A small roller under a crawler track needs a fixed axle between two side plates.

- Datum: midway between the plates. Their inner faces are at ±53.5 mm; each is 8 mm thick with a plain Ø10 hole.
- Two bearings, 12 × 28 × 8, are centred at ±46 mm. Their inner rings, 17.1 mm outside, slide on by hand and are kept apart by a loose sleeve.
- At one end a loose 3.5 mm ring fills the space between bearing and plate. At the other end the axle itself must fill it.
- The plates are held together by other parts, and nothing may stand out beyond them.
- Load: 410 N across the roller, shared by both bearings.
- Rain and wash water; low mass wanted.
- Needed: 600 a year.

With the plates held together anyway, the axle needs no thread or clip. It is 123 mm long, flush with both outer faces. Its Ø9.9 ends drop into the Ø10 holes, and the shoulders behind them trap it between the plates.

The body is Ø11.99, so the rings slide on. At one end a collar, Ø16 × 3.5 mm, fills the space to the plate and bears on the inner ring alone. Everything else threads on from the other end.

Each bearing brings 205 N, 11.5 mm from the middle of its plate: 205 × 11.5 / 169 = 14 MPa in the body. The thinner end sees 205 × 4 / 95 = 9 MPa at the plate's face. Strength is no issue, so mass decides: about 38 g in 7075, against 107 g in steel.

It is turned on a centre, which keeps the slender bar true along both bearing seats.

CAD program (FreeCAD, mm):

```python
"""Roller axle. z runs along it from the end face beside the collar; midway between the plates is z = 61.5."""

import FreeCAD as App
import Part
from FreeCAD import Vector

LEAD_IN = 0.5
PLATE_T = 8
PLATE_IN = 53.5
PLATE_OUT = PLATE_IN + PLATE_T
TURNED = {
    "Roller axle": [(9.9, PLATE_T), (16, 11.5), (11.99, 115), (9.9, 2 * PLATE_OUT)],
}


def contour(steps, sign):
    """The (r, z) corners of a row of steps, with a lead-in at both ends and on each high shoulder that faces an end. sign: 1 outside, -1 inside."""
    points, start = [], 0
    sizes = [sign * d / 2 for d, _ in steps]
    for k, (d, end) in enumerate(steps):
        r, lead = d / 2, min(LEAD_IN, (end - start) / 4)
        first = k == 0 or sizes[k] - sizes[k - 1] >= 1.9 and sizes[k] > max(sizes[:k])
        last = k == len(steps) - 1 or sizes[k] - sizes[k + 1] >= 1.9 and sizes[k] > max(sizes[k + 1:])
        points += [(r - sign * lead, start), (r, start + lead)] if first else [(r, start)]
        points += [(r, end - lead), (r - sign * lead, end)] if last else [(r, end)]
        start = end
    return points


def half_section(points):
    corners = [Vector(r, 0, z) for r, z in points]
    return Part.Face(Part.makePolygon(corners + corners[:1]))


def turned(name):
    steps = TURNED[name]
    return half_section(contour(steps, 1) + [(0, steps[-1][1]), (0, 0)])


name = "Roller axle"

result = turned(name).revolve(Vector(0, 0, 0), Vector(0, 0, 1), 360)
Part.show(result)
```
